Centre section of a 20 × 8 mm servo; it locates motor, gears and sensor. Heights run from its lower joint face; the upper joint is at 8.2. All axes lie at x = 0: motor y −5.73, first pin −2.37, main pin 1.35, output 5.75. Gear centres must hold within 0.015: the tightest mesh, at 25°, has 0.015 of backlash, and none is left at 0.015 / (2 tan 25°) = 0.016 too close.

- Motor: 7 × 10, front face at 6.2, centring boss 2.49 × 0.5.
- Pins: 0.59 and 0.99, lower ends at 6.5 and 6.3, washers at 7.2 and 7.9, wheels of 2.71 and 3.07 radius on top.
- Bush: shank 2.52 × 1.3, flange resting at 7.2; 70 N sideways, 50 N down.
- Sensor: 6.5 round, top at 5.8, 3 wide block reaching 4.7 toward the motor.
- Board: 7.1 wide, 0.6 thick, from y −1.65 to a round end at 9.3, underside at 0.8.
- Cover: a lip 7.16 wide and 0.7 tall enters from below, from y −0.3 to a round end at 9.33.
- Lid: room 7.1 wide; a wheel of 3.4 radius turns about the output above 8.8.
- Four M1 screws at (±3.05, ±9.05).

10,000 a year.

Five fits and four axes within 0.015 call for one set-up, so I mill 6061 and cut every deck seat in the same clamping. The motor bore and the bay follow from below.

The motor's boss sits in a 2.5 hole. The 7.15 bore stands clear of the can for glue, and leaves 0.425 of wall. The pins press into seats of 0.58 and 0.98, the bush into 2.5. Under each pin a smaller hole runs on through the deck, so chips get out when the seat is sized, and the pin stops on the step. A pedestal 1.7 across lifts the main washer to 7.9 and gives that pin 1.5 of grip.

Two half-round spigots, 7.06 across, centre the lid. The one at the motor is 1.6 tall. The one at the output is only 0.5, which passes 0.1 under the wheel. Below, a 7.2 rebate with ledges takes the board and centres the cover's lip under it, and a keyed recess stops the sensor turning.

The model, in CadQuery:

```python
"""Middle case."""

import cadquery as cq

CASE_L = 20
CASE_W = 8
CASE_R = 0.6
LOWER_SEAM, UPPER_SEAM = 5.3, 13.5
EDGE_BREAK = 0.1
SCREW_INSET = 0.95
SCREW_HOLE = 1.1
# module, pinion, wheel, shift, angle, backlash
STAGES = [(0.12, 12, 44, 0.4, 20, 0.025), (0.12, 12, 50, 0.4, 20, 0.025), (0.16, 14, 41, 0.25, 25, 0.02),
          (0.16, 16, 39, 0.25, 25, 0.015), (0.22, 11, 29, 0.2, 25, 0.015)]
CENTRES = [module * (pinion + wheel) / 2 for module, pinion, wheel, *_ in STAGES]
OUT_Y = 5.75
MAIN_Y = OUT_Y - CENTRES[4]
FIRST_Y = MAIN_Y - CENTRES[1]
MOTOR_Y = FIRST_Y - CENTRES[0]
DECK, DECK_T = 12.5, 1
FACES = [0.5, 0.6, 0.8, 1.4, 2.6]  # widths of the five wheels
WHEEL_GAP = 0.2
WASHER_T = 0.1
WHEEL_Z = [DECK + WASHER_T + sum(FACES[:k]) + k * WHEEL_GAP for k in range(5)]  # their undersides
FIRST_BORE, FIRST_PIN_Z = 0.6, 11.8
CHIP_ROOM_L = 0.4
MAIN_BORE, MAIN_PIN_Z = 1, 11.6
RUNNING_PLAY = 0.01
PIN_GRIP = 0.01
BORE_LEAD = 0.08
SIZING_STOCK = 0.1  # the pins' holes are drilled so much under 0.6 and 1, and their seats then sized to 0.58 and 0.98
MAIN_WASHER_D = 1.7
BUSH_SEAT = 2.5
BUSH_SEAT_L = 1.3
MOTOR_D = 7
MOTOR_PLAY = 0.15
MOTOR_SEAT = BUSH_SEAT
POT_D = 6.5
POT_KEY_W = 3
POT_KEY_REACH = 4.7
POT_PLAY = 0.05
UNDER_DECK, POT_TOP = DECK - DECK_T, DECK - BUSH_SEAT_L - 0.1
POCKET_R = 1.3
LEAD_IN = 0.15
SPIGOT_PLAY = 0.02
MOTOR_SPIGOT_H, OUT_SPIGOT_H, LIP_H = 1.6, 0.5, 0.7  # the tall spigot and the output shaft, in the lid's bearing, line the lid up before the pins reach it; the lip is the cover's
GEAR_ROOM_W = 7.1
DECK_W = 6.4
BAY_W, BAY_Y, LEDGE, POT_SEAT_H = 7.2, -1.7, 0.3, 0.5
CHIP_WAY_ENDS = [FIRST_PIN_Z - CHIP_ROOM_L, POT_TOP - POT_SEAT_H]  # in the motor bore, and in the bay
BOARD_T = 0.6
BOARD_PLAY = 0.1
BOARD_Z = LOWER_SEAM + LIP_H + BOARD_PLAY
BOARD_TOP = BOARD_Z + BOARD_T
SCREWS = [(sx * (CASE_W / 2 - SCREW_INSET), sy * (CASE_L / 2 - SCREW_INSET)) for sy in (-1, 1) for sx in (-1, 1)]
PINS = [(FIRST_Y, FIRST_BORE, FIRST_PIN_Z), (MAIN_Y, MAIN_BORE, MAIN_PIN_Z)]


def pin_seat(bore):
    """Diameter of the deck's seat for the pin of that bore."""
    return bore - RUNNING_PLAY - PIN_GRIP


def oval(width, y0=MOTOR_Y, y1=OUT_Y, z=0):
    """A slot with round ends about two points of the centre line."""
    return cq.Workplane(origin=(0, (y0 + y1) / 2, z)).slot2D(abs(y1 - y0) + width, width, 90)


def bay(width, round_y, flat_y, corner=POCKET_R):
    """A pocket that is round about round_y at one end and square at flat_y."""
    return (
        cq.Workplane()
        .moveTo(-width / 2, round_y)
        .threePointArc((0, round_y + width / 2), (width / 2, round_y))
        .lineTo(width / 2, flat_y + corner)
        .tangentArcPoint((width / 2 - corner, flat_y), relative=False)
        .lineTo(-width / 2 + corner, flat_y)
        .tangentArcPoint((-width / 2, flat_y + corner), relative=False)
        .close()
    )


def upper_bay():
    """The bay above the board, shorter at each end by the ledge that the board lies against."""
    return bay(BAY_W, OUT_Y - LEDGE, BAY_Y + LEDGE)


def cylinder(y, z, d, height):
    """An upright cylinder on the centre line, standing at z."""
    return cq.Workplane(origin=(0, y, z)).circle(d / 2).extrude(height)


def rim_at(part, z, radius):
    return part.edges("%CIRCLE").filter(
        lambda e: abs(e.Center().z - z) < 1e-4 and abs(e.radius() - radius) < 1e-4
    )


base = LOWER_SEAM
top = UPPER_SEAM - base
middle = (
    cq.Workplane()
    .rect(CASE_W, CASE_L)
    .extrude(top)
    .edges("|Z")
    .fillet(CASE_R)
    .faces(">Z")
    .edges()
    .chamfer(EDGE_BREAK)
)

# Two half-round spigots centre the top case; the low one lies under the third wheel
for y, way, height in ((MOTOR_Y, -1, MOTOR_SPIGOT_H), (OUT_Y, 1, OUT_SPIGOT_H)):
    half = cq.Workplane(origin=(0, y + way * CASE_W / 2, top)).box(
        CASE_W, CASE_W, height, centered=(True, True, False)
    )
    spigot = (
        cylinder(y, top, GEAR_ROOM_W - 2 * SPIGOT_PLAY, height)
        .faces(">Z")
        .edges()
        .chamfer(LEAD_IN)
        .intersect(half)
    )
    middle = middle.union(spigot)

# The deck between them, with the pedestal of the main pin
middle = middle.cut(oval(DECK_W, z=DECK - base).extrude(UPPER_SEAM + MOTOR_SPIGOT_H - DECK))
middle = middle.union(cylinder(MAIN_Y, DECK - base, MAIN_WASHER_D, WHEEL_Z[1] - WASHER_T - DECK))

# From below: motor bore, rebate for the board, bay, keyed seat of the potentiometer
middle = middle.cut(cylinder(MOTOR_Y, 0, MOTOR_D + MOTOR_PLAY, UNDER_DECK - base))
middle = rim_at(middle, 0, (MOTOR_D + MOTOR_PLAY) / 2).chamfer(EDGE_BREAK)
middle = middle.cut(bay(BAY_W, OUT_Y, BAY_Y).extrude(BOARD_TOP - base))
middle = middle.cut(upper_bay().extrude(POT_TOP - POT_SEAT_H - base))
pot = cylinder(OUT_Y, 0, POT_D + POT_PLAY, POT_TOP - base).union(
    oval(POT_KEY_W + POT_PLAY, OUT_Y + POT_KEY_W / 2 - POT_KEY_REACH, OUT_Y).extrude(POT_TOP - base)
)
middle = middle.cut(pot)

# Through the deck: the seats of the motor's boss and of the bush; in it, the press seats of the gear pins
for y, d in ((MOTOR_Y, MOTOR_SEAT), (OUT_Y, BUSH_SEAT)):
    middle = middle.cut(cylinder(y, 0, d, top))
middle = rim_at(middle, UNDER_DECK - base, MOTOR_SEAT / 2).chamfer(EDGE_BREAK)
middle = rim_at(middle, DECK - base, BUSH_SEAT / 2).edges(">Y").chamfer(EDGE_BREAK)
for k, (y, d, z) in enumerate(PINS):
    middle = middle.cut(cylinder(y, z - base, pin_seat(d), UPPER_SEAM - z))
    middle = rim_at(middle, WHEEL_Z[k] - WASHER_T - base, pin_seat(d) / 2).chamfer(BORE_LEAD)
middle = middle.cut(cq.Workplane().pushPoints(SCREWS).circle(SCREW_HOLE / 2).extrude(top))

# The drilled hole of each pin's seat runs on through the deck, and lets the broach's chips out; the pin stops on the step
for (y, d, z), end in zip(PINS, CHIP_WAY_ENDS):
    middle = middle.cut(cylinder(y, end - base, d - SIZING_STOCK, z - end))

result = middle
```
